Needed: the piston for a 12 mm double-acting air cylinder, 20,000 a year. It turns air pressure, up to 10 bar on either side, into rod force. Datum: its rear face, positive toward the rod.

- Bore: 12 mm, honed, hard anodised and greased.
- Rod: Ø4.03 spigot from 1.4 mm to a Ø5.98 shoulder at 4.5 mm. The spigot's end will be spread to Ø5.4, tapering over 1.2 mm.
- Rear bumper: stands 0.7 mm proud, Ø7.4 neck, then a Ø8.2 flange 0.7 mm thick that starts 0.7 mm deep.
- Seal: stock double-acting ring, 12 × 7.5 × 1.4 mm.
- Airways in the bore: −0.2 to 0.8 mm with the piston retracted, from 4.7 mm with it extended. The seal must cross neither.
- Front stop: a ring Ø6.6 to Ø9.6, 10.1 mm ahead when retracted. Travel is 5.3 mm, and the blow peaks at 340 N.

Travel and stop fix the length at 4.8 mm, so everything has to nest inside a short disc. I turn it from 6061-T6, which is light and strong enough for thin lands, and chromate it.

The lands are 11.94 mm across and run directly in the greased bore. The seal groove, 7.5 mm across and 1.6 mm wide, is centred at 3 mm, clear of both airways.

The rear holds the bumper's seat: a 7.5 mm opening with an 8.3 mm undercut. From its floor a countersink, 5.4 to 4 mm, takes the spread spigot. The spigot presses into a 4 mm hole, and a 0.3 mm socket in front locates the rod's shoulder.

The front land, 1 mm thick, takes about 255 N of the blow 0.55 mm outside its root: 6 × 255 × 0.55 / (π × 7.5 × 1²) = 36 MPa. The rear land's root is 0.8 mm thick; 68 N of air, 1.2 mm outside it, gives 32 MPa.

The model, in CadQuery:

```python
"""Piston."""

import cadquery as cq

BORE = 12
ROD = 6
LEAD_IN = 0.3  # chamfers where one piece enters another
SEAT_LIP, SEAT_GROOVE_W, SEAT_UNDERCUT = 0.6, 0.8, 0.4
SEAT_DEPTH = SEAT_LIP + SEAT_GROOVE_W
REAR_SEAT_D = 7.5
PISTON_D, PISTON_LENGTH = BORE - 0.06, 4.8
PISTON_GROOVE_D, PISTON_GROOVE_W = 7.5, 1.6  # for a stock 12 x 7.5 x 1.4 pneumatic piston seal
PISTON_GROOVE_AT = 3  # its middle
PISTON_HOLE, SOCKET_DEPTH = 4, 0.3  # the socket takes the rod's shoulder
FLARE_D, FLARE_LENGTH = 5.4, 1.2
AXIS = (0, 0, 0), (0, 1, 0)  # z, in the section's own coordinates


def half_section(*corners):
    """A closed outline of (diameter, z) corners, to revolve about z."""
    return cq.Workplane("XZ").polyline([(d / 2, z) for d, z in corners]).close()


def groove(inner_d, outer_d, start, width):
    """The section of a square groove or a plain bore."""
    return half_section((inner_d, start), (outer_d, start), (outer_d, start + width), (inner_d, start + width))


def bumper_seat(d):
    """The section of a recess with a lip and an undercut, open at z = 0."""
    undercut_d = d + 2 * SEAT_UNDERCUT
    return half_section((0, 0), (d + 2 * LEAD_IN, 0), (d, LEAD_IN), (d, SEAT_LIP),
                        (undercut_d, SEAT_LIP), (undercut_d, SEAT_DEPTH), (0, SEAT_DEPTH))


socket = PISTON_LENGTH - SOCKET_DEPTH
piston = cq.Workplane("XY").circle(PISTON_D / 2).extrude(PISTON_LENGTH).edges("%CIRCLE").chamfer(LEAD_IN)
# countersink for the swage, hole for the spigot, socket for the shoulder
piston = piston.cut(
    half_section((0, SEAT_DEPTH), (FLARE_D, SEAT_DEPTH), (PISTON_HOLE, SEAT_DEPTH + FLARE_LENGTH),
                 (PISTON_HOLE, socket - LEAD_IN), (PISTON_HOLE + 2 * LEAD_IN, socket),
                 (ROD, socket), (ROD, PISTON_LENGTH), (0, PISTON_LENGTH)).revolve(360, *AXIS))
# bumper seat and seal groove
piston = piston.cut(bumper_seat(REAR_SEAT_D).revolve(360, *AXIS))
piston = piston.cut(
    groove(PISTON_GROOVE_D, BORE, PISTON_GROOVE_AT - PISTON_GROOVE_W / 2, PISTON_GROOVE_W).revolve(360, *AXIS))

result = piston
```
